A robot's cable bundle runs through a hollow motor shaft that spins at up to 2,150 rpm. This part keeps the two apart. Lengths are from a stop shoulder in the joint's steel output hub, toward the motor's rear.

- The hub carries the part at this end only, in a 44.86 mm bore, 22.5 mm long. Beyond the shoulder the passage is 41 mm wide.
- The spinning shaft has a 48 mm bore. It starts 24.5 mm from the shoulder, and the ring on its far end stops at 206.7 mm. The part must shield the cables over this whole length.
- The bundle is about 18 mm thick and twists by ±180°.
- A plastic bell-mouth bush plugs into the far end: shank 41.75 mm across and 10 mm long, with a 42.25 mm barb 6.5 to 7.5 mm from its collar. It must stay in when warm.
- Yearly need: 1,000, two in each robot.

Between an 18 mm bundle and a 48 mm spinning bore, a thin tube held at one end is enough. I start from 45 × 2 mm stainless 304 tube, so that only the outside and one mouth need work.

The outside is ground to 44.9 mm. That gives 0.04 mm of interference in the hub and 1.55 mm of air to the shaft. The press fit stresses the tube by 0.04 / 44.9 × 190,000 = 170 MPa at most, below the yield of about 210.

The tube is 206.7 mm long and ends level with the last spinning ring. Its 41 mm bore runs on flush with the hub's passage.

The far mouth is bored to 41.6 mm, a light press for the bush. Warm plastic creeps and loses that grip, so a 42.3 mm groove begins 6.5 mm in, where the barb snaps behind an edge. Its 45° flank lets the bush be levered out. The wall over the groove is still 1.3 mm.

CAD program (CadQuery, mm):

```python
"""Cable tube 50. The hub's stop shoulder is at z = 104; the tube runs from there toward -Z, to its far mouth at z = -102.7."""

import cadquery as cq

SPIGOT = 2
GREASE_COVER = 3
SENSOR_BOSS = 7
SHIELD_LIP = 2  # the rear bearing locates the shaft, between the end shield's lip and the brake's spigot
TUBE_GROUND = 0.1
BUSH_LENGTH = 10
BUSH_SEAT = 0.6  # the far mouth, which takes the bush, is bored this much over the raw tube's bore
BARB_GROOVE = 0.35
BARB_AT = 6.5
ENCODER_POST = 8
READ_CHIP, READ_GAP = 0.9, 0.4


class Drive:
    """One size of joint drive. Z points to the output, and z = 0 is the seat in the casting."""

    def __init__(
        self,
        flange,
        hat,  # the flexspline's flange
        race,  # width of the crossed roller bearing
        teeth,  # width of the circular spline
        stator,  # outside, bore, length
        bearing,  # number, bore, outside, width
        tube,  # outside, wall
        brake,  # outside, length
        sensor,  # outside, thickness, inside of the rim, hub
    ):
        self.tube = tube
        self.z_race = flange + hat
        self.z_heads = self.z_race + race
        self.z_spline = self.z_heads + 1
        self.z_cover = self.z_spline + teeth
        self.z_sensor = self.z_cover + GREASE_COVER
        self.z_rim = self.z_sensor + sensor[1]
        self.z_link = self.z_rim + SENSOR_BOSS
        self.z_stator = -5
        self.z_shield = self.z_stator - stator[2] - 1
        self.z_rear = self.z_shield - SHIELD_LIP - bearing[3]
        self.z_brake = self.z_rear - SPIGOT
        self.z_back = self.z_brake - brake[1]
        self.z_code = self.z_back - ENCODER_POST + READ_CHIP + READ_GAP
        self.z_tube, self.z_tube_end = self.z_code, self.z_link - 2
        self.r_tube = tube[0] / 2 - tube[1]


LARGE = Drive(flange=12, hat=8, race=34, teeth=21, stator=(140, 96, 52), bearing=(6812, 60, 78, 10),
              tube=(45, 2), brake=(128, 24), sensor=(172, 20, 130, 100))


def bush_seat_outline(d):
    seat, floor, crest = d.r_tube + BUSH_SEAT / 2, d.z_tube + BUSH_LENGTH + 0.5, d.z_tube + BARB_AT
    groove = [(seat, crest - BARB_GROOVE), (seat + BARB_GROOVE, crest), (seat + BARB_GROOVE, floor)]
    return [(seat + 0.3, d.z_tube), (seat, d.z_tube + 0.3), *groove, (d.r_tube, floor + 0.5)]


d = LARGE

outside = (d.tube[0] - TUBE_GROUND) / 2
tube = (
    cq.Workplane("XZ")
    .polyline([*bush_seat_outline(d), (d.r_tube, d.z_tube_end), (outside, d.z_tube_end), (outside, d.z_tube)])
    .close()
    .revolve(360, (0, 0, 0), (0, 1, 0))
)

result = tube
```
